Electric cylinders on an outdoor motion platform have a square aluminium barrel with a cover at each end. Something must keep rain out of both joints.

Datum: the barrel's axis.

- Barrel: 75 mm square, bore 63, with two keyways 8 wide that reach 35 from the axis on ±x.
- Switch slots, open to the weather, come within 35.1 of the axis.
- Each end has a round recess, 77 across and 0.8 deep. Only the barrel's four corners touch the cover.
- M8 screws at (±28.25, ±28.25).
- At one end, 4 mm dowels at (20, 32) and (-32, -20).
- A piston runs in the bore; nothing may creep into it.
- Grease inside, rain and sun outside, IP55.
- 360 a year, one pattern for both ends.

An O-ring has no room here: keyways reach out from the bore and slots reach in from the faces. A flat ring can cover the narrow land between them.

Its bore is 65 mm, so it keeps 1 mm back from the barrel's round bore and only overhangs the keyways' outer 2.5 mm. Outside it is 75, as wide as the barrel. Past the keyways' corners about 2.3 mm of rubber still seals, and inside the slots 2.6 mm.

The sheet is 1 mm thick in a 0.8 recess, so it is squeezed by a fifth. The metal corners take the screws' load, and tightening harder can't crush it.

Round notches clear the screws with 8.5 mm and the dowels with 4.2; at least 3.1 mm of ring is left beside them. The end without dowels simply leaves those notches empty.

The sheet is HNBR, which withstands grease and weather. Plain NBR withstands the grease, but not the sun: light and ozone harden and crack it from the edge that shows in the middle of each barrel face. HNBR costs several times as much, but a ring needs only a 75 mm square of it. Laser cutting from sheet needs no die, and the notches cost nothing extra.

The model, in build123d:

```python
"""Barrel gasket, of HNBR sheet for grease and sun. Drawn as cut; it is notched round screws and dowels."""

from typing import NamedTuple
from build123d import *

class Size(NamedTuple):
    """A bearing, seal or ring."""
    bore: float
    outside: float
    width: float


def four(x, y=None):
    """The corners of a centred rectangle, from its half sizes."""
    y = x if y is None else y
    return [(x, y), (-x, y), (-x, -y), (x, -y)]


BLOCK_HOLE_D = 8.5
BARREL_W = 75
BORE = 63
BARREL_SCREWS = four(56.5 / 2)  # ISO 15552, size 63
SEAL = Size(BORE + 2, BARREL_W, 1)
PEG_D = 4
PEGS = [(20, 32), (-32, -20)]
UP = (Align.CENTER, Align.CENTER, Align.MIN)


def make_ring(size):
    with BuildPart() as ring:
        Cylinder(size.outside / 2, size.width, align=UP)
        Hole(size.bore / 2)
    return ring.part


with BuildPart() as gasket:
    add(make_ring(SEAL))
    for holes, diameter in ((BARREL_SCREWS, BLOCK_HOLE_D), (PEGS, PEG_D + 0.2)):
        with Locations(*holes):
            Hole(diameter / 2)

result = gasket.part
```
